The electronics in a spraying drone's nose need a lid that keeps out rain and chemical mist, stands years of sun and lets a satellite antenna see through it; 300 are needed a year. Measured from the centreline at the back edge of the body's rim, the rim lies 165 mm to each side and runs level for 95 mm, then narrows to 113 mm a side and climbs 47 mm by 226 mm forward; it carries a sponge strip to be squeezed from 2.2 to 1.5 mm, and M3 screws come up through posts at ±114, 14 forward and 1 below, and at ±92, 158 forward and 49 above. Inside, an antenna 20 mm across on the centreline, 205 forward, reaches 62 mm up and leads behind it reach 52, while outside a tank's face stands upright 2 mm behind the back edge and, from 9 mm up, leans forward 36° from upright.

Sun, mist and radio together rule out metal and carbon. ASA passes the signal and weathers well, and injection moulding forms shell and screw bosses in one shot.

The shell is 2 mm thick, made of flat facets that climb to a crown about 116 mm above the datum. The back facet leans with the tank's face and stays 3 mm from it. Over the antenna about 8 mm remains. Outer edges are rounded to 5 mm and inner ones to 3, so the wall stays even round the bends. The short skirt leans 1.5° for release, and the mould parts at the rim.

Four bosses, 8 mm across at the foot, have 4 mm holes for M3 inserts. Each runs down until it stands on its post; the rear two therefore reach 2.5 mm below the cover's rim. With all four standing on their posts, the screws can't crush the sponge below 1.5 mm.

The model, in build123d:

```python
"""Nose cover. Forward is -y, and the brief's datum, the middle of the rim's back edge, lies at (0, -104, 627)."""

import math
from build123d import *

PIVOT_X, FRONT_Y, REAR_Y, NOSE_Y, TAIL_Y = 192, -223, 197, -346, 312
FRONT_Z, END_Z, REAR_Z = 576, 606, 638  # staggered, so that the side arms fold across each other
FRONT_SWEEP, REAR_SWEEP = 24, 26
BLOCK = 60
BLOCK_FACE = 24
BLOCK_TAIL = -84
RIM_Z = 627
DECK_Z = REAR_Z + BLOCK / 2
HALF_W = 165
NOSE_BACK = -104
TAIL_FRONT = 84
WALL = 2.7
PROW = (113, -330, 674)
RIM_BEND = -199  # ahead of this the rim rises to the prow
NOSE_PLAN = [(HALF_W, NOSE_BACK), (HALF_W, RIM_BEND), PROW[:2]]
TAIL_PLAN = [(HALF_W, TAIL_FRONT), (HALF_W, 165), (145, 250), (70, 298)]
WING_FLARE = (12, 30)
WELL_X, WELL_Y = 94, 204  # battery opening
GASKET = 1.5
COVER_WALL = 2
EAVE = 5
COVER_R = 5
NOSE_PEAK, NOSE_CROWN = (96, -177, 734), (0, -181, 745)
TAIL_ROOF, TAIL_SLOPES, TAIL_CHANNEL = ((TAIL_FRONT, 680), (290, 708)), (23, 23, 63, 75), (28, 3)  # the channel: half width, depth
COVER_POSTS = {"nose": [(114, -118, 626), (92, -262, 676)], "tail": [(127, 108, 667), (78, 238, 680)]}
POST_CORE = 11
BOSS_D = 8
BATTERY_Y = 143
RAIL_Y = 12
RAIL_W = 4
GUIDE = (3, 2.4, 4)
FUNNEL = (7, 11, 6)  # on the tail cover, it gathers the rails: half its mouth, its height, the height of its roof
ARMS = {"nose": ((0, NOSE_Y, END_Z), -90, -90, "End block", -18, 1),
        "front left": ((PIVOT_X, FRONT_Y, FRONT_Z), -FRONT_SWEEP, 0, "Left block", -118, -1),
        "rear left": ((PIVOT_X, REAR_Y, REAR_Z), REAR_SWEEP, 180, "Left block", -60, 1),
        "tail": ((0, TAIL_Y, END_Z), 90, -90, "End block", -139, -1),
        "rear right": ((-PIVOT_X, REAR_Y, REAR_Z), 180 - REAR_SWEEP, 0, "Right block", -78, 1),
        "front right": ((-PIVOT_X, FRONT_Y, FRONT_Z), 180 + FRONT_SWEEP, 180, "Right block", -56, -1)}


def sin(degrees):
    return math.sin(math.radians(degrees))


def cos(degrees):
    return math.cos(math.radians(degrees))


def tan(degrees):
    return math.tan(math.radians(degrees))


def arm_place(name):
    return Pos(ARMS[name][0]) * Rot(0, 0, ARMS[name][1])


def both(points):
    """The points on the left side and their mirror images on the right."""
    return [(side * p[0], *p[1:]) for p in points for side in (1, -1)]


def pair(shape):
    return [shape, shape.mirror(Plane.YZ)]


def peg(d, at, way, length, draft=0):
    """A round boss or core that narrows by its draft from its foot."""
    if draft:
        return Solid.make_cone(d / 2, d / 2 - length * tan(draft), length, Plane(at, z_dir=way))
    return Solid.make_cylinder(d / 2, length, Plane(at, z_dir=way))


def facet(a, b, c):
    """The plane through three points that run anticlockwise seen from outside."""
    a, b, c = Vector(a), Vector(b), Vector(c)
    return a, (b - a).cross(c - a).normalized()


def wall(a, b, z, lean):
    """The plane through a and b at height z, with the outside on the left of the way from a to b; it leans outward."""
    out = Vector(a[1] - b[1], b[0] - a[0], 0).normalized()
    return Vector(a[0], a[1], z), out * cos(lean) + Vector(0, 0, -sin(lean))


def level(z, way):
    return Vector(0, 0, z), Vector(0, 0, way)


def twins(*planes):
    return [(Vector(s * p.X, p.Y, p.Z), Vector(s * n.X, n.Y, n.Z)) for p, n in planes for s in (1, -1)]


def hull(planes, inset=0, r=0, upright=False):
    """The solid within planes that are moved in by inset. r rounds all its edges, or the upright ones."""
    solid = Solid.make_box(1200, 1200, 1200, Plane((-600, -600, -200)))
    for at, out in planes:
        solid = solid.split(Plane(at - out * (inset + (0 if upright else r)), z_dir=out), Keep.BOTTOM)
    if r and upright:
        return solid.fillet(r, [e for e in solid.edges() if abs(e.tangent_at(0.5).Z) > 0.8])
    return solid.offset_3d([], r, kind=Kind.ARC).solid() if r else solid


def rim(lift=0):
    """All that lies above the nose's rim."""
    side = [(NOSE_BACK + 10, RIM_Z), (RIM_BEND, RIM_Z), (2 * PROW[1] - RIM_BEND, 2 * PROW[2] - RIM_Z), (2 * PROW[1] - RIM_BEND, 900), (NOSE_BACK + 10, 900)]
    return Solid.extrude(Face(Wire.make_polygon([(-300, y, z + lift) for y, z in side])), (600, 0, 0))


def battery_well(z, lean, grow=0):
    corners = [(-WELL_X, 0), (-WELL_X, WELL_Y), (WELL_X, WELL_Y), (WELL_X, 0)]
    sides = [wall(a, b, z, lean) for a, b in zip(corners, corners[1:] + corners[:1])]
    return hull([*sides, level(z - 200, -1), level(z + 200, 1)], -grow, grow + 3, True)


def flared(half, flares, z, lean):
    """The end and the two sides of a shape that widens from a left hinge block's face toward the body."""
    front, aft = (BLOCK_FACE, -half), (BLOCK_FACE, half)
    return [wall(aft, front, z, lean), wall(front, (BLOCK_FACE - 1, -half - tan(flares[0])), z, lean), wall((BLOCK_FACE - 1, half + tan(flares[1])), aft, z, lean),
            wall((BLOCK_TAIL + 10, 0), (BLOCK_TAIL + 10, 1), z, 0)]


def skirt(plan, z, lean):
    """The upright walls round half a plan that runs clockwise."""
    return [*twins(*(wall(a, b, z, lean) for a, b in zip(plan, plan[1:]))), wall((0, plan[0][1]), plan[0], z, lean), wall(plan[-1], (0, plan[-1][1]), z, lean)]


def rail_funnel(way):
    """A wedge over each guide of the well."""
    (mouth, high, roof), z, x = FUNNEL, DECK_Z + GASKET, WELL_X - GUIDE[1]
    middle, gap = BATTERY_Y + RAIL_Y, (RAIL_W + 1) / 2
    planes = [(Vector(x, middle + way * gap, z), Vector(0, -way * high, mouth - gap).normalized()), (Vector(x, middle + way * (mouth + 1.2), z), Vector(0, way * cos(1), sin(1))),
              (Vector(x, 0, z), Vector(-cos(1), 0, sin(1))), (Vector(x, 0, z + high - 2), Vector(-roof, 0, GUIDE[1]).normalized()), wall((WELL_X + 1, 1), (WELL_X + 1, 0), z, 0), level(z, -1)]
    return hull(planes)


def cover_body(which, part=0):
    """A cover's outer form, running on below its rim. With part = 1 it is the room inside."""
    inset = part * COVER_WALL
    if which == "nose":
        back, knee = ((*p, RIM_Z + GASKET + EAVE) for p in NOSE_PLAN[:2])
        prow = (*PROW[:2], PROW[2] + GASKET + EAVE)
        planes = [*twins(facet(back, NOSE_PEAK, knee), facet(knee, NOSE_PEAK, prow), facet(prow, NOSE_PEAK, NOSE_CROWN)), facet(back, (0, *back[1:]), NOSE_PEAK),
                  *skirt(NOSE_PLAN, RIM_Z, -1.5), level(RIM_Z - 30, -1)]
        body = hull(planes, inset, COVER_R - inset)
    else:
        eave, plan = DECK_Z + GASKET + EAVE, TAIL_PLAN + [(0, TAIL_PLAN[-1][1])]
        slopes = [wall(b, a, eave, slope - 90) for a, b, slope in zip(plan, plan[1:], TAIL_SLOPES)]
        (at, up), (half, deep) = facet((0, *TAIL_ROOF[0]), (1, *TAIL_ROOF[0]), (0, *TAIL_ROOF[1])), TAIL_CHANNEL
        planes = [*twins(*slopes[:-1]), slopes[-1], (at, up), *skirt(TAIL_PLAN[::-1], DECK_Z, -1.5), level(DECK_Z - 30, -1)]
        channel = hull([(at - up * deep, -up), *twins((at + Vector(half, 0, 0), (Vector(1, 0, 0) - up).normalized()))], -inset)
        body = hull(planes, inset, COVER_R - inset).cut(battery_well(DECK_Z, 1.5, inset), channel)
    if part == 1:
        return body.cut(*(peg(BOSS_D, at, (0, 0, 1), 60, -0.5).cut(peg(4, at, (0, 0, 1), 60)) for at in both(COVER_POSTS[which])))  # bosses for M3 inserts
    wing = hull([*flared(BLOCK / 2, WING_FLARE, BLOCK / 2, -5), level(BLOCK / 2, -1), level(BLOCK / 2 + GASKET + WALL, 1)]).moved(arm_place("rear left"))
    return body.fuse(*pair(wing), *pair(rail_funnel(1)), *pair(rail_funnel(-1))) if which == "tail" and not part else body


def above_rim(which, lift):
    return rim(lift) if which == "nose" else Solid.make_box(600, 400, 200, Plane((-300, 0, DECK_Z + lift)))


which = "nose"

feet = [peg(POST_CORE, at, (0, 0, 1), EAVE) for at in both(COVER_POSTS[which])]  # every boss runs down to its post, also below the rim, and is the gasket's stop
with BuildPart() as shell:
    add(cover_body(which))
    add(cover_body(which, 1), mode=Mode.SUBTRACT)
    add(above_rim(which, GASKET).fuse(*feet), mode=Mode.INTERSECT)

result = shell.part
```
